The shaft joins a belt tensioner's fixed case to its swinging arm, and a fitter turns it with a 15/16 in wrench to wind the spring, at up to 12.7 N m. Take the upper face of a steel seat washer (15 mm bore, 2.5 mm thick) as zero: below it the case has a 14.5 mm bore, countersunk 1.6 mm deep at the frame plate, which lies at -13.8 mm; above it come a 2.4 mm thrust washer and the arm's 19.05 mm bronze bush, whose flange ends at 18.6 mm. A 3/8-16 frame bolt enters from below and must clamp washer and case with 21 kN, the arm presses sideways with 143 N and needs 0.1 to 0.8 mm of axial play, and the joint to the case must never come apart in dry, dusty service; 6,000 a year.

Hexagon bar of 15/16 in gives the wrench its flats without milling, so the shaft is turned from it. S355 is ductile enough for a lip that is spread after assembly.

The journal is 18.93 mm, which leaves running play once the bush has closed in its seat and the shaft is zinc plated. It is 19 mm long, so the hexagon's underside stands 0.4 mm off the bush's flange. The hexagon is 4.8 mm thick.

Below the shoulder a straight knurl, 14.58 mm in the 14.5 mm bore, carries the wrench's torque. A 1.5 mm relief lets the knurling tool run out. The spigot is 13.2 mm long and ends 0.6 mm short of the frame, so the bolt clamps the case instead of pulling the shaft against the plate.

Its end is a thin lip, bored 12.2 mm, staked into the countersink to lock the press fit. The thread runs through from the lip's floor to the hexagon.

The part in build123d (millimetres):

```python
"""Pivot shaft. z = 0 is the shoulder that seats on the steel washer. lip: the length of the straight lip before it is staked; None, as here, draws it staked, 16.5 mm across.
Turn the shaft with lip = 3.9, which holds the same metal and passes the case's bore."""

from math import cos, pi, radians, tan
from build123d import *

INCH = 25.4
BREAK, LEAD = 0.3, 0.4  # chamfers on turned edges and at the mouths of holes
GAP = 0.8  # between case and arm
ARM_T = 15
SPOT = 0.4
CASE_H = 15
CASE_BORE = 14.5
SINK = 1.6
BUSH_BORE = 3 / 4 * INCH
FLANGE_T = INCH / 16
WASHER_T = 2.5
THRUST_T = 2.4
ARM_PLAY = 0.4
SHOULDER_Z = SPOT - THRUST_T
HUB_TOP = CASE_H + GAP + SHOULDER_Z - WASHER_T
HEX_AF = 15 / 16 * INCH
HEX_H = 4.8
HEX_CHAMFER = 0.4
HEX_CORNERS = HEX_AF / cos(pi / 6)
MOUNT_D = 3 / 8 * INCH
JOURNAL_D = BUSH_BORE - 0.12  # 0.06 of play is left once the bush is pressed in and the shaft plated
KNURL_D = CASE_BORE + 0.08  # a straight knurl, drawn plain at its mean diameter
JOURNAL_L = round(ARM_T + FLANGE_T + ARM_PLAY - SHOULDER_Z, 1)
SPIGOT_L = HUB_TOP + WASHER_T - 0.6  # short of the mounting face, so that the bolt clamps the case
LIP_D, LIP_BORE, LIP_DEPTH = 14.3, 12.2, 3.5  # pilots the arm at assembly, and is staked into the case's countersink
RELIEF_D, RELIEF_W = 14.2, 1.5  # run-out for the knurl


def slope(angle):
    return tan(radians(angle))


def outline(*points, plane=Plane.XZ):
    """A face through points (u, v) or (u, v, fillet); on XZ it is a half section for revolving."""
    with BuildSketch() as sketch:
        Polygon(*[c[:2] for c in points], align=None)
        for u, v, radius in (c for c in points if len(c) == 3):
            fillet(sketch.vertices().sort_by_distance((u, v, 0))[0], radius)
    return plane * sketch.sketch


lip = None

top, floor, flare = JOURNAL_L + HEX_H, LIP_DEPTH - SPIGOT_L, SINK - HUB_TOP - WASHER_T + SPIGOT_L
corner, journal, knurl, relief, pilot, bore, mount = (d / 2 for d in (HEX_CORNERS, JOURNAL_D, KNURL_D, RELIEF_D, LIP_D, LIP_BORE, MOUNT_D))
if lip:
    end = [(bore, floor - lip), (pilot - BREAK, floor - lip), (pilot, floor - lip + BREAK)]
else:
    end = [(bore, 0.8 - SPIGOT_L), (bore + 0.8, -SPIGOT_L), (CASE_BORE / 2 + flare, -SPIGOT_L), (pilot, flare - SPIGOT_L + 0.1)]
with BuildPart() as shaft:
    revolve(outline(
        # Lip, knurled spigot and journal
        (mount, floor + LEAD), (mount + LEAD, floor), (bore, floor), *end, (pilot, floor - LEAD), (knurl, floor),
        (knurl, -RELIEF_W), (relief, -RELIEF_W), (relief, 0), (journal - BREAK, 0), (journal, BREAK), (journal, JOURNAL_L),
        # Head
        (corner, JOURNAL_L), (corner, top - HEX_CHAMFER), (corner - HEX_CHAMFER / slope(30), top), (mount + LEAD, top), (mount, top - LEAD)))
    with BuildSketch():
        RegularPolygon(corner, 6)
    extrude(amount=top, both=True, mode=Mode.INTERSECT)

result = shaft.part
```
